The fixed inner half of a robot joint's main bearing, which also holds the joint's rigid gear. Distances run forward from the joint face where that gear seats.

- Rollers: 36, crossed at 45°, 5 mm across and 4.9 mm long, on a 70 mm circle 12 mm ahead. The worst presses with 1.13 kN. The outer ring's bore is 71 mm.
- Gear: a 53.995 mm spigot, 5 mm long, to be centred; a 54.5 × 1 mm O-ring seals the joint face.
- On a 62 mm circle: sixteen M3 bolts from 0° and four M3 screws from 11.25°, all reaching up to 6 mm in; a 3 mm m6 dowel at 56.25°, 5 mm in.
- A 69 mm seal runs from 1 to 6 mm ahead.
- A toothed sleeve, 51.18 mm across, passes through; its flexing diaphragm lies 18.5 mm ahead.
- Torque up to 125 N m; grease; 80 °C.
- 3,000 a year.

Rollers need a hard track, while bolts and dowel need soft steel, and both must share one narrow ring. It is turned from 100Cr6 tube, drilled and tapped soft, then induction hardened only under the V, 1.5 mm deep before grinding. The tapping holes are 8.5 mm deep and end 1.9 mm from the V's flank, so they stay outside the hard layer.

A groove 1.3 mm wide at the root of the V gives the grinding wheel its run-out. The 69 mm outside is ground as the seal's track and stands 1 mm clear of the outer ring.

The 54 mm bore centres the spigot and lets the toothed sleeve through with 1.4 mm a side. The ring is 17.5 mm long, which leaves 1 mm to the diaphragm. The O-ring lies in a step 0.75 mm deep that opens into the bore, so its 1 mm cord is squeezed by a quarter.

CAD program (CadQuery, mm):

```python
"""Inner ring. Inner ring of the crossed roller bearing. The host's sixteen bolts and the four rear screws go into it.

z points to the rear. The joint face lies at z = 26, so a place that is 12 mm ahead of it is at z = 14.
"""

import math
import cadquery as cq

EDGE = 0.5
SMALL_EDGE = 0.3
M3 = 3
M3_CORE = 2.5
THREAD_DEPTH, CORE_DEPTH = 6.5, 8.5
PIN_SEAT_D = 2.99
SCREWS = 4
INNER_D, INNER_BORE, INNER_Z, INNER_END_Z = 69, 54, 8.5, 26
RACE_D = 70
RACE_Z = 14
ROLLER_D = 5
PRELOAD = 0.003  # set by the grade of the rollers, about 115 N on each
RACE_HALF = (ROLLER_D - PRELOAD) / math.sqrt(2)
RELIEF_W, RELIEF_DEPTH = 1.3, 3.8  # groove at the root of each V, from the roller circle
REAR_HOLES = 16
REAR_CIRCLE_D = 62
REAR_SCREW_ANGLE = 180 / REAR_HOLES
DOWEL_ANGLE = REAR_SCREW_ANGLE + 45
DOWEL_Z = 21
GLAND_W = 1.5
GLAND_DEPTH = 0.75
SPLINE_GLAND_D = 55.3


def polar(r, angle):
    return r * math.cos(math.radians(angle)), r * math.sin(math.radians(angle))


def on_circle(diameter, count, first=0):
    """The (x, y) of evenly spaced holes."""
    return [polar(diameter / 2, first + 360 * k / count) for k in range(count)]


REAR_BOLTS = on_circle(REAR_CIRCLE_D, REAR_HOLES)
REAR_SCREWS = on_circle(REAR_CIRCLE_D, SCREWS, REAR_SCREW_ANGLE)
DOWEL = on_circle(REAR_CIRCLE_D, 1, DOWEL_ANGLE)


def raceway():
    """The (diameter, z) corners of the V with its relief groove, front to rear."""
    mouth = RACE_HALF - (RACE_D - INNER_D) / 2
    flank_end, root = RACE_D - (2 * RACE_HALF - RELIEF_W), RACE_D - 2 * RELIEF_DEPTH
    side = [(INNER_D, mouth), (flank_end, RELIEF_W / 2), (root, RELIEF_W / 2)]
    return [(d, RACE_Z - z) for d, z in side] + [(d, RACE_Z + z) for d, z in side[::-1]]


gland_d, gland_z = SPLINE_GLAND_D + GLAND_W, INNER_END_Z - GLAND_DEPTH
corners = [
    (INNER_BORE, INNER_Z), (INNER_D, INNER_Z), *raceway(), (INNER_D, INNER_END_Z),
    (gland_d, INNER_END_Z), (gland_d, gland_z), (INNER_BORE, gland_z)]
smallest, largest = cq.selectors.RadiusNthSelector(0), cq.selectors.RadiusNthSelector(-1)

ring = (
    cq.Workplane("XZ")
    .polyline([(d / 2, z) for d, z in corners]).close()
    .revolve(360, (0, 0), (0, 1))
    .faces("<Z or >Z").edges(largest).chamfer(EDGE)
    .edges(smallest).edges("<Z").chamfer(2 * EDGE)
    .edges(smallest).edges(">Z").chamfer(SMALL_EDGE)
)

result = (
    ring.copyWorkplane(cq.Workplane("XY", origin=(0, 0, INNER_END_Z)))
    .pushPoints(REAR_BOLTS + REAR_SCREWS).hole(M3, THREAD_DEPTH)
    .pushPoints(REAR_BOLTS + REAR_SCREWS).hole(M3_CORE, CORE_DEPTH)
    .pushPoints(DOWEL).hole(PIN_SEAT_D, INNER_END_Z - DOWEL_Z)
)
```
